The owner takes this guard off by hand to clear hair from a vacuum robot's roller, 38 x 123 mm. Datum: mid-roller, on the frame's lower rim, 7 mm above the floor and 12 below the roller's axis. The frame has four catches 42 mm left and right, each 12 long, 23.3 out to front and rear, with tops 8 up. The roller's right end cap lies 62 to 69 out, 0.5 above the rim, and must be held up and endwise. A gear case begins 65 to the left. A rubber strip, 122 x 4.5, is to sit 16 to 20.5 behind the axis. The frame swings up about an axis 43 ahead and 14.5 above the rim; at 6.5° the guard must meet the chassis floor, 8.5 above the rim at rest, and stop it. Sills push up with up to 14 N. Skids on the robot's belly, ahead of the guard and 5.2 mm above the floor, lift the robot onto higher sills, where the frame hangs up to 2° lower. 200,000 a year are needed.

Hooks that an owner bends every week want a tough plastic, so this is moulded ABS, 1.8 mm thick. The mouth is 124 x 31 mm, which leaves the roller 0.8 mm at the upper edge.

Four hooks rise beside the catches, 7.8 mm wide and 1.3 mm thick at the root. Their barbs bend out by 0.5 mm over about 8.5 mm, a strain near 1.3 %. Windows under them let steel form the barbs without slides. Small lugs beside the catches fix the guard lengthwise with 0.2 mm of play each way.

The strips beside the mouth are narrow, so each carries a skid, 2.3 mm wide where it leaves the plate, that stiffens it. It slopes down to 1.6 mm above the floor, and lifts the guard over sills up to 5 mm high. On higher ones the plate's upright front edge hangs 0.6 mm below the belly's skids (17 mm from the frame's axis, at 2°), and alone would butt against a square sill. So each skid begins 2 mm ahead of that edge, at the rim's level, and falls at 45° to 0.2 mm below the plate's underside at the edge itself. At 2° its tip is still 1.3 mm higher than the belly's skids, so the sill meets the slope. One straight slope from tip to foot would leave the lowest 1.1 mm of the edge bare. A 0.5 mm seat and an upright keeper hold the end cap. Two low pads at the rear meet the chassis at 6.5°, and a recess 0.4 deep places the rubber strip.

The model, in build123d:

```python
"""Roller guard. The origin lies on the floor, 14 mm behind mid-roller, so the brief's datum is at (0, -14, 7); x runs to the left, y to the rear, z up."""

import math
from build123d import *

DRAFT, SHUT_OFF = 0.6, 3.5  # of walls, and of edges along which the mould's halves shut on each other
THIN = 1.8
FLOOR_Z = 15.5
WHEEL_D = 65
AXLE_Z = WHEEL_D / 2
PIVOT = (-57, -11)
ROLLER_Y = -14
ROLLER_D = 38
ROLLER_L = 123
ROLLER_Z = ROLLER_D / 2
TUNNEL_X, TUNNEL_R, TUNNEL_Z, SKID_Z = 65, 22.5, 7, 1.6
FLOAT = 6.5
LIP_Y = ROLLER_Y + 16
LIP_W = 4.5
LATCH_X = (-42, 42)
LATCH_Z = 15
HOOK_Y = TUNNEL_R + 0.9
CUT = Mode.SUBTRACT
ASIDE = Mode.PRIVATE
SIDES = (1, -1)


def rect(x0, x1, y0, y1, r=0, grow=0):
    with BuildSketch() as sketch:
        with Locations(((x0 + x1) / 2, (y0 + y1) / 2)):
            size = abs(x1 - x0) + 2 * grow, abs(y1 - y0) + 2 * grow
            RectangleRounded(*size, r + grow) if r and r + grow > 0 else Rectangle(*size)
    return sketch.sketch


def outline(*corners):
    """A polygon through (x, y) or (x, y, corner radius)."""
    with BuildSketch() as sketch:
        Polygon(*[c[:2] for c in corners], align=None)
        for x, y, r in (c for c in corners if len(c) > 2):
            fillet(sketch.vertices().sort_by_distance((x, y, 0))[0], r)
    return sketch.sketch


def prism(sketches, start, end, mode=Mode.ADD, on=Plane.XY, draft=DRAFT):
    """Extrudes sketches from one level of a plane to another; the draft narrows them on the way."""
    way = on.z_dir * (end - start)
    solids = [Solid.extrude(on.offset(start) * f, way) for sketch in (sketches if isinstance(sketches, list) else [sketches]) for f in sketch.faces()]
    if draft:
        root = Plane(on.offset(start).origin, z_dir=way)
        solids = [s.draft([f for f in s.faces() if abs(f.normal_at().dot(on.z_dir)) < 0.5], root, draft) for s in solids]
    if mode != ASIDE:
        add(solids, mode=mode)
    return solids[0] if len(solids) == 1 else Compound(solids)


def slab(sketches, start, end, mode=Mode.ADD, on=Plane.XY):
    """A prism without draft."""
    return prism(sketches, start, end, mode, on, 0)


PIVOT_Y, PIVOT_Z = PIVOT[0], AXLE_Z + PIVOT[1]
CAP_X = -ROLLER_L / 2 - 0.5


def height_that_meets(level, y, lift):
    turn = math.radians(lift)
    return PIVOT_Z + (level - PIVOT_Z - (y - PIVOT_Y) * math.sin(turn)) / math.cos(turn)


def guard_stop_height(y):
    """How high a rib at y stands that meets the chassis when the frame has floated up."""
    return height_that_meets(FLOOR_Z, y, FLOAT)


def barb_windows():
    """The steel that reaches through the guard, under its barbs."""
    windows = [rect(x - 4.7, x + 4.7, ROLLER_Y + s * (HOOK_Y + 0.8), ROLLER_Y + s * (HOOK_Y - 1.8)) for x in LATCH_X for s in SIDES]
    return prism(windows, TUNNEL_Z - THIN, LATCH_Z + 0.5, ASIDE, draft=SHUT_OFF)


low = TUNNEL_Z - THIN
with BuildPart() as part:
    slab(rect(-72, TUNNEL_X - 0.5, ROLLER_Y - 26, ROLLER_Y + 30.5, 3), low, TUNNEL_Z)
    slab(rect(-ROLLER_L / 2 - 0.5, ROLLER_L / 2 + 0.5, ROLLER_Y - 15.5, ROLLER_Y + 15.5, 3), low, TUNNEL_Z, CUT)
    add(barb_windows(), mode=CUT)
    slab([rect(x - 3.9, x + 3.9, ROLLER_Y + s * (HOOK_Y + 0.1), ROLLER_Y + s * (HOOK_Y + 1)) for x in LATCH_X for s in SIDES], low, TUNNEL_Z)  # roots of the hooks
    slab([rect(x - 6, x + 6, ROLLER_Y + 28, ROLLER_Y + 30) for x in (-32, 32)], TUNNEL_Z, guard_stop_height(ROLLER_Y + 30))
    # stiffens each narrow end, and rides up over sills; its nose shields the plate's front edge
    skid = outline((ROLLER_Y - 28, TUNNEL_Z), (ROLLER_Y - 26, low - 0.2), (ROLLER_Y - 12, SKID_Z), (ROLLER_Y + 12, SKID_Z), (ROLLER_Y + 27, low), (ROLLER_Y + 27, TUNNEL_Z))
    for s in SIDES:
        add(slab(skid, 0, s * TUNNEL_X, ASIDE, Plane.YZ) & prism(rect(s * (ROLLER_L / 2 + 0.5), s * (TUNNEL_X - 0.5), -50, 20), TUNNEL_Z + 0.5, 0, ASIDE, draft=2))
    slab(rect(CAP_X - 6, CAP_X - 2, ROLLER_Y - 6, ROLLER_Y + 6), TUNNEL_Z, ROLLER_Z - 11.5)  # seat and keeper for the end cap
    prism(rect(CAP_X - 8.8, CAP_X - 7.1, ROLLER_Y - 6, ROLLER_Y + 6), TUNNEL_Z, ROLLER_Z - 4)
    beside = LATCH_X[1] + 6.2  # lugs beside the catches locate it lengthwise
    slab([rect(e * beside, e * (beside + THIN), ROLLER_Y + s * (TUNNEL_R + 0.1), ROLLER_Y + s * (TUNNEL_R + 2.3)) for e in SIDES for s in SIDES], TUNNEL_Z, TUNNEL_Z + 2.8)
    for x in LATCH_X:
        for s in SIDES:
            hook = [(0.1, TUNNEL_Z), (1.4, TUNNEL_Z), (1.1, LATCH_Z + 2.7), (0.3, LATCH_Z + 2.7), (-0.6, LATCH_Z + 0.9), (-0.6, LATCH_Z + 0.5), (0, LATCH_Z - 0.1)]  # lets go at 11 N
            profile = outline(*[(ROLLER_Y + s * (HOOK_Y + out), z) for out, z in hook])
            add(slab(profile, x - 4, x + 4, ASIDE, Plane.YZ) & prism(rect(x - 3.9, x + 3.9, -50, 20), TUNNEL_Z, LATCH_Z + 3, ASIDE))
    slab(rect(-ROLLER_L / 2 + 0.4, ROLLER_L / 2 - 0.4, LIP_Y - 1, LIP_Y + LIP_W + 0.1), low, low + 0.4, CUT)  # seat of the floor lip

result = part.part
```
